Inside a wet instrument an upright steel wall parts the pumps from the electronics, but it ends at a height of 136.5 mm. Spray from a burst hose could pass over it. Design the barrier that continues it upward; 2,000 a year.

Datum: middle plane, heights from the bench, all in the wall's front face; mm.
- The wall is 216 wide, with M3 threads at x ±62, height 122.
- A valve block, 84 wide, stands in front of the wall up to height 128. Hose elbows rise from its top to 139, at x ±10 and ±29, 1.5 mm off the wall.
- The housing's sides lie at about x ±121, its roof at 199.
- Display straps hang down to 181 at x ±63 to ±77.
- The control board behind is 160 wide and lies at about 145.
- Cable looms must cross at x ±88 to ±98, height 166.
- The key loom must cross at x 20, height 195.
- Cooling air must pass between the wall's edges and the housing, below height 112.

It carries no load but its own weight. Behind it are 24 V and mains parts, so it must not feed a flame.

A flat sheet is enough, as the wall already gives it a straight face to lie on. I use 1 mm flame-retardant polycarbonate: it insulates if a loom rubs on it, and a steel-rule die cuts it in one stroke. At 1 mm it passes behind the hose elbows with 0.5 mm to spare.

The sheet overlaps the wall from height 112 up, with two 3.4 mm holes for the M3 screws. A notch 88 mm wide, up to 129, clears the valve block.

Its top is stepped. The middle, 122 wide, rises to 192, 7 mm under the roof, which leaves the key loom its way over. Out to ±82 it stops at 177, below the display straps, and still covers the control board's full width. Beyond that, shoulders at 158 run out to ±119, and the looms cross above them.

Those openings over the shoulders remain open to fine spray, as do the 13 mm gaps beside the wall that the air needs. They lie wide of the board, which is why I put up with them. The 7 mm slit over the middle and the 22 mm gaps over the steps at 177 lie in front of the board, and spray that gets through them can drip onto it. The key loom and the display straps need that room, so the board must have a conformal coating before the instrument is built. The corners have a 2 mm radius.

CAD program (CadQuery, mm):

```python
"""Spray guard. Carries the splash wall on towards the roof and sides; the looms cross over its shoulders, wide of the board, and the air passes below them.
Drawn lying flat: y is the height above the bench, and z runs forward from the wall's front face."""

import cadquery as cq

GUARD = [(44, 129), (44, 112), (119, 112), (119, 158), (82, 158), (82, 177), (61, 177), (61, 192)]
GUARD_T, GUARD_SCREWS = 1, [(s * 62, 122) for s in (-1, 1)]


def both(points):
    """The right half of an outline with its mirror image."""
    return points + [(-x, y) for x, y in reversed(points)]


result = (
    cq.Workplane("XY")
    .polyline(both(GUARD))
    .close()
    .extrude(GUARD_T)
    .edges("|Z")
    .fillet(2)
    .faces(">Z")
    .workplane(origin=(0, 0, 0))
    .pushPoints(GUARD_SCREWS)
    .hole(3.4)
)
```
